The husk drawer of a wooden bird feeder needs a face that closes the front between two sides 248 mm apart and lets the keeper pull the drawer out. Heights are from the feeder's underside, depths from its front plane, with which the face is flush. The drawer's tray slides at 6 mm height on a floor that begins 20 mm deep. Its bottom is 246 mm wide and 4 mm thick; its side walls, 6 mm thick and 15 mm high, stand on the bottom's outer edges. All of these start 3 mm deep. A 14 mm round perch crosses above, its axis 8.5 mm deep and 47.5 mm high. The husks weigh up to 2 N. Yearly need: 2,000.

To pull the drawer, a finger needs something to hook behind. The face hangs 5.5 mm below the tray, and as it is 6 mm thick, 14 mm stays free between this lip and the floor. It is plywood, 247 × 37 mm, with 0.5 mm of play at each end and underneath. Its top edge stays about 3 mm clear of the perch.

The tray is let 3 mm into the rear face, half the thickness, so the glue has more than a butt joint. A groove 4.4 mm high takes the 4 mm bottom. A rebate at each end takes a side wall. The rebates run 3 mm higher than the walls, so the cutter's round corners stay clear of the walls' square ones.

The board is crosscut from strip, and all routing is done from the rear.

The model, in CadQuery:

```python
"""Front board. Its lower edge lies on z = 0, which is 0.5 mm above the feeder's underside."""

import cadquery as cq

WIDTH = 260
PLY = 6
HOUSING = 3  # depth of all rebates, housings and mortises
CORNER_R = 3  # at the end of a stopped rebate
FIT = 0.4  # room for glue and the saw's scatter across a housing
INSIDE = WIDTH - 2 * PLY
BOARD_H = 37
PLAY = 0.5  # at each end of the face, and under it
BOARD_W = INSIDE - 2 * PLAY
TRAY_W = BOARD_W - 2 * PLAY  # runs 1 clear of each side
TRAY_T = 4  # bottom
TRAY_H = 15  # walls
LIP = PLY - PLAY  # of the face, below the bottom
GROOVE_TOP = LIP + TRAY_T + FIT  # in the face, for the bottom
REBATE_TOP = LIP + TRAY_T + TRAY_H + CORNER_R  # in the face, for the walls

board = cq.Workplane("XY").box(BOARD_W, PLY, BOARD_H, centered=(True, False, False))

# groove and rebates for the tray
groove = (
    cq.Workplane("XZ", origin=(0, PLY, 0))
    .moveTo(0, (LIP + GROOVE_TOP) / 2)
    .rect(BOARD_W, GROOVE_TOP - LIP)
    .extrude(HOUSING)
)
rebates = (
    cq.Workplane("XZ", origin=(0, PLY, 0))
    .pushPoints([(x, (LIP + REBATE_TOP) / 2) for x in (-TRAY_W / 2, TRAY_W / 2)])
    .rect(2 * PLY, REBATE_TOP - LIP)
    .extrude(HOUSING)
    .edges("|Y")
    .fillet(CORNER_R)
)

result = board.cut(groove).cut(rebates)
```
